This is the base of a small indoor robot, 20 a year. Measured from the body's axis on its underside, y rearward: two drives hang from M3 screws at x ±53.5, y −34 and 17.5, with 20 mm motors lying across at y −18.7 and reaching 4.8 mm up; 36 mm wheels, axle at y 0, start at x ±73 and reach 2 mm up. A fixed caster has four M3 screws on a 28 mm square at y −59; a sprung one has a bracket with M3 screws at x ±12.2, y 21, a 7 mm spring at y 31.5, and a 36 mm plate at y 59 that swings up 7° about a pin at y 14, 4.4 mm below. Above lie a 122 × 70 × 17 mm battery at y −3 and a 170 mm deck, 27 mm up, with M4 screws on a 102 mm square. A 19 × 12.7 mm switch faces rearward. A leaning hand can put 150 N on either caster.

So many interfaces on one plate suit a single ABS print, underside on the bed. The disc is 170 mm across and 4 mm thick, with notches that clear the wheels by 2 mm and run out to the rear.

Four posts taper from 19 to 13 mm and carry the deck above on M4 inserts. The motors reach through the plate, so a hood 3 mm high covers them and keeps them off the battery. The battery rests on ribs of the same height, between low fences. The M3 inserts under it sit in blind holes 5.4 mm deep, in 7 mm of plastic, so no metal can touch the pack.

The sprung caster rises into a window. At 7° its arm meets the window's front edge and its rear screw heads meet two ribs on the rear panel, one to each side of the switch. The sprung caster's 150 N is shared between these stops and stays off the switch.

The model, in FreeCAD:

```python
"""Bottom deck."""

import math
import FreeCAD as App
import Part
from FreeCAD import Vector

PLAY = 0.2  # a side, between printed pieces
LEAD = 0.4  # lead-in and edge break
CLEAR = {2: 2.2, 2.2: 2.4, 2.5: 2.8, 2.9: 3.2, 3: 3.4, 4: 4.5}  # clearance holes
INSERT_L = {2: 4, 2.5: 4, 3: 6, 4: 6}  # heat-set inserts, d + 1 across
INSERT_ROOM = 2  # under an insert
PAN_HEAD = {2: (4, 1.6), 2.2: (4.2, 1.8), 2.5: (5, 2.1), 2.9: (5.5, 2.4), 3: (5.6, 2.4), 4: (8, 3.1)}  # ISO 7045 and 7049
SHIM = (3.2, 7, 0.5)
INSERT_BOSS_D = 8
SHORT_HOLE_L = 5.4
PEG_D, PEG_H = 3, 3  # locating pegs
DECK_D, DECK_T = 170, 4
BOTTOM_Z = 34
MIDDLE_Z = 61
BOTTOM_FACE = BOTTOM_Z + DECK_T
POST_PITCH, POST_FOOT_D, POST_HEAD_D = 102, 19, 13
POST_H = MIDDLE_Z - BOTTOM_FACE
SPARE_HOLES = [(side * x, y) for side in (1, -1) for x, y in ((28, -62), (67, 1))]
NOTCH_X, NOTCH_W = 71, 40  # the bottom deck's notches run out to the rear
ARCH_Y, ARCH_X, ARCH_INNER_R, ARCH_CREST_X, ARCH_R = -21, 62.5, 18, 70, 21
WHEEL_D = 36
AXLE_Z = WHEEL_D / 2
MODULE = 0.8
PINION_TEETH = 24
GEAR_TEETH = 30
CENTRES, MOTOR_RISE = MODULE * (PINION_TEETH + GEAR_TEETH) / 2, 30  # the motor lies ahead of the axle and above it
MOTOR_Y, MOTOR_UP = -CENTRES * math.cos(math.radians(MOTOR_RISE)), CENTRES * math.sin(math.radians(MOTOR_RISE))
MOTOR_Z = AXLE_Z + MOTOR_UP
CASE_X = 49
CASE_WALL = 5
CASE_ROOM = 11
COVER_X = CASE_X + CASE_WALL + CASE_ROOM
CASE_SCREWS = (-34, 17.5)
CASE_SCREW_X = CASE_X + 4.5
WINDOW_W, GABLE_H, HOOD_WALL, PLUG_NOTCH = 21, 1.8, 2, (15, 16)  # in the bottom deck
CASTER_Y = 59
CASTER_HOLES = 28
CASTER_PLATE = 36
CASTER_H = BOTTOM_Z - SHIM[2]  # the front one is shimmed onto the floor; the rear one rides on a sprung arm, so that the tyres keep their load
FRONT_FIXINGS = [(x * CASTER_HOLES / 2, -CASTER_Y + y * CASTER_HOLES / 2) for y in (-1, 1) for x in (-1, 1)]
CASE_FIXINGS = [(side * CASE_SCREW_X, y) for side in (1, -1) for y in CASE_SCREWS]
ARM_Z = 26
ARM_T = 5
ARM_NOSE_R = 3.6
PIVOT_Y = 14
PIVOT_Z = ARM_Z + ARM_NOSE_R
ARM_LIFT = 7
BRACKET_FIXINGS, BRACKET_PEGS = [[(side * x, y) for side in (1, -1)] for x, y in ((12.2, 21), (9.2, 12))]
ARM_WINDOW_Y = PIVOT_Y + (BOTTOM_Z - PIVOT_Z) / math.tan(math.radians(ARM_LIFT)) - (ARM_T - ARM_NOSE_R) / math.sin(math.radians(ARM_LIFT))
ARM_WINDOW_W = CASTER_PLATE + 3
STOP_RIB_W, STOP_RIB_L = 4, 9
SPRING_Y, SPRING_Z, SPRING_L, SPRING_CUP_D = 31.5, ARM_Z + 2, 11.4, 7.8
BATTERY, BATTERY_Y, RIB_H, RIB_W, RIB_L = (122, 70, 17), -3, 3, 3, 90
RIB_YS, FENCE_PITCH, FENCE_L, FENCE_T, FENCE_H, PACK_PLAY = (-35, 26), 46, 24, 3, 7, 0.8
PANEL_Y, PANEL_T, PANEL_W, PANEL_POST_D, PANEL_POST_Y = 80, 2, 46, 7, 74
PANEL_POSTS = [(-PANEL_W / 2 - 3, PANEL_POST_Y), (PANEL_W / 2 + 3, PANEL_POST_Y)]
TONGUE_W, TONGUE_H = 36, 1.6  # the middle deck holds the panel's upper edge
PANEL_Z = (BOTTOM_FACE + MIDDLE_Z) / 2
SWITCH_BODY = (19, 12.7, 11)
LOWER_SLOTS = [((side * 33, 42), 18, 7) for side in (1, -1)]
POSTS = [(x * POST_PITCH / 2, y * POST_PITCH / 2) for x in (-1, 1) for y in (-1, 1)]


def ends(part, which):
    """The edges of the lowest (0) or highest (-1) faces."""
    level = sorted(e.CenterOfMass.z for e in part.Edges)[which]
    return [e for e in part.Edges if abs(e.CenterOfMass.z - level) < 1e-4]


def block(length, width, height, x, y, z):
    """A box centred on x and y that stands on z."""
    return Part.makeBox(length, width, height, Vector(x - length / 2, y - width / 2, z))


def rounded_block(length, width, height, r, x, y, z):
    """A box with round upright edges, centred on x, that starts at y and z."""
    box = Part.makeBox(length, width, height, Vector(x - length / 2, y, z))
    return box.makeFillet(r, [e for e in box.Edges if abs(e.CenterOfMass.z - z - height / 2) < 1e-4])


def cylinders(points, r, height, z):
    return [Part.makeCylinder(r, height, Vector(x, y, z)) for x, y in points]


def insert_hole(d, top):
    return Part.makeCylinder((d + 1) / 2, INSERT_L[d] + INSERT_ROOM, top, Vector(0, 0, -1))


def notched_disc(z, height):
    disc = Part.makeCylinder(DECK_D / 2, height, Vector(0, 0, z))
    for side in (1, -1):
        x = side * (NOTCH_X + DECK_D / 2)
        disc = disc.cut(rounded_block(DECK_D, DECK_D, height + 2, 2, x, -NOTCH_W / 2, z - 1))
    return disc


def cable_way(deck, centre, length, width):
    """A slot through a deck with both its edges broken."""
    x, y = centre
    r = width / 2
    a = length / 2 - r
    wire = Part.Wire([
        Part.LineSegment(Vector(x - a, y - r, 0), Vector(x + a, y - r, 0)).toShape(),
        Part.Arc(Vector(x + a, y - r, 0), Vector(x + a + r, y, 0), Vector(x + a, y + r, 0)).toShape(),
        Part.LineSegment(Vector(x + a, y + r, 0), Vector(x - a, y + r, 0)).toShape(),
        Part.Arc(Vector(x - a, y + r, 0), Vector(x - a - r, y, 0), Vector(x - a, y - r, 0)).toShape(),
    ])
    deck = deck.cut(Part.Face(wire).extrude(Vector(0, 0, DECK_T)))
    rims = []
    for e in deck.Edges:
        c = e.CenterOfMass
        if math.hypot(c.x - x, c.y - y) < length / 2 and abs(c.z - DECK_T / 2) > DECK_T / 4:
            rims.append(e)
    return deck.makeChamfer(LEAD, rims)


def arch(side):
    z = MOTOR_Z - BOTTOM_Z
    corners = [(ARCH_X, 0), (DECK_D, 0), (DECK_D, ARCH_R), (ARCH_CREST_X, ARCH_R), (ARCH_X, ARCH_INNER_R), (ARCH_X, 0)]
    profile = Part.Face(Part.makePolygon([Vector(side * x, ARCH_Y + r, z) for x, r in corners]))
    swell = profile.revolve(Vector(0, ARCH_Y, z), Vector(1, 0, 0), 360)
    return swell.common(notched_disc(DECK_T, ARCH_R))


deck = notched_disc(0, DECK_T)
deck = deck.makeChamfer(LEAD, ends(deck, 0))
for slot in LOWER_SLOTS:
    deck = cable_way(deck, *slot)

parts = [Part.makeCone(POST_FOOT_D / 2, POST_HEAD_D / 2, POST_H, Vector(x, y, DECK_T)) for x, y in POSTS]
# the battery's ribs and fences
parts += [block(RIB_L, RIB_W, RIB_H, 0, y, DECK_T) for y in RIB_YS]
fence_y = (BATTERY[1] + FENCE_T + 2 * PACK_PLAY) / 2
for i in (-1, 1):
    for j in (-1, 1):
        parts.append(block(FENCE_L, FENCE_T, FENCE_H, i * FENCE_PITCH / 2, BATTERY_Y + j * fence_y, DECK_T))
# bosses for the inserts of the drives and the rear caster's bracket, and for its spring
parts += cylinders(CASE_FIXINGS + BRACKET_FIXINGS, INSERT_BOSS_D / 2, RIB_H, DECK_T)
parts += cylinders([(0, SPRING_Y)], SPRING_CUP_D / 2 + HOOD_WALL, RIB_H, DECK_T)
# a hood parts the battery from the motors and pinions
parts.append(block(2 * ARCH_CREST_X, WINDOW_W + 2 * HOOD_WALL, RIB_H, 0, MOTOR_Y, DECK_T))
deck = deck.fuse(parts).removeSplitter()

# the rear panel and its posts
parts = [block(PANEL_W + 2 * PANEL_T, PANEL_T, POST_H, 0, PANEL_Y - PANEL_T / 2, DECK_T)]
parts += cylinders(PANEL_POSTS, PANEL_POST_D / 2, POST_H, DECK_T)
parts += [block(2 * PANEL_T, PANEL_Y - PANEL_POST_Y, POST_H, x, (y + PANEL_Y) / 2, DECK_T) for x, y in PANEL_POSTS]
for peg in cylinders(PANEL_POSTS, PEG_D / 2, PEG_H, DECK_T + POST_H):
    parts.append(peg.makeChamfer(LEAD, ends(peg, -1)))
parts.append(block(TONGUE_W, PANEL_T, TONGUE_H, 0, PANEL_Y - PANEL_T / 2, DECK_T + POST_H))
deck = deck.fuse(parts).removeSplitter()
switch_w, switch_h = SWITCH_BODY[0] + 2 * PLAY, SWITCH_BODY[1] + 2 * PLAY
deck = deck.cut(block(switch_w, PANEL_T, switch_h, 0, PANEL_Y - PANEL_T / 2, PANEL_Z - BOTTOM_Z - switch_h / 2))

# a rib at each side of the switch stops the rear caster, square on a screw's head
lift = math.radians(ARM_LIFT)
rib_back = PANEL_Y - PANEL_T
rib_front = rib_back - STOP_RIB_L
stop_z = PIVOT_Z - BOTTOM_Z + (CASTER_H + PAN_HEAD[3][1] - PIVOT_Z) / math.cos(lift)  # above the pivot
rib = [
    (rib_front, stop_z + (rib_front - PIVOT_Y) * math.tan(lift)),
    (rib_back, stop_z + (rib_back - PIVOT_Y) * math.tan(lift)),
    (rib_back, DECK_T + POST_H),
    (rib_front, DECK_T + POST_H),
]
parts = []
for side in (1, -1):
    x = side * CASTER_HOLES / 2 - STOP_RIB_W / 2
    profile = Part.makePolygon([Vector(x, y, z) for y, z in rib + rib[:1]])
    parts.append(Part.Face(profile).extrude(Vector(STOP_RIB_W, 0, 0)))
# an arch swells over each gear case and runs out to the rim
for side in (1, -1):
    parts.append(arch(side))
deck = deck.fuse(parts).removeSplitter()

# a channel under the hood for the gear cases and the motors
channel_x = COVER_X + LEAD
eave = WINDOW_W / 2
ridge = eave - GABLE_H / math.tan(math.radians(38))
channel = [(-eave, 0), (eave, 0), (eave, DECK_T), (ridge, DECK_T + GABLE_H), (-ridge, DECK_T + GABLE_H), (-eave, DECK_T), (-eave, 0)]
profile = Part.makePolygon([Vector(-channel_x, MOTOR_Y + y, z) for y, z in channel])
deck = deck.cut(Part.Face(profile).extrude(Vector(2 * channel_x, 0, 0)))

# a notch for the motors' plugs, the window that the rear caster rises into, and holes for its bracket's pegs
deck = deck.cut(rounded_block(PLUG_NOTCH[0], PLUG_NOTCH[1], DECK_T, 1, 0, MOTOR_Y, 0))
deck = deck.cut(rounded_block(ARM_WINDOW_W, PANEL_Y - PANEL_T - ARM_WINDOW_Y, DECK_T, 3, 0, ARM_WINDOW_Y, 0))
deck = deck.cut(cylinders(BRACKET_PEGS, PEG_D / 2 + PLAY, DECK_T, 0))

deck = deck.cut(Part.makeCylinder(SPRING_CUP_D / 2, SPRING_Z + SPRING_L - BOTTOM_Z, Vector(0, SPRING_Y, 0)))
deck = deck.cut(Part.makeCone(SPRING_CUP_D / 2 + LEAD, SPRING_CUP_D / 2, LEAD, Vector(0, SPRING_Y, 0)))
deck = deck.cut(cylinders(FRONT_FIXINGS + SPARE_HOLES, CLEAR[3] / 2, DECK_T, 0))
deck = deck.cut(cylinders(CASE_FIXINGS + BRACKET_FIXINGS, 2, SHORT_HOLE_L, 0))
deck = deck.cut([insert_hole(4, Vector(x, y, DECK_T + POST_H)) for x, y in POSTS])

result = deck.removeSplitter()
Part.show(result)
```
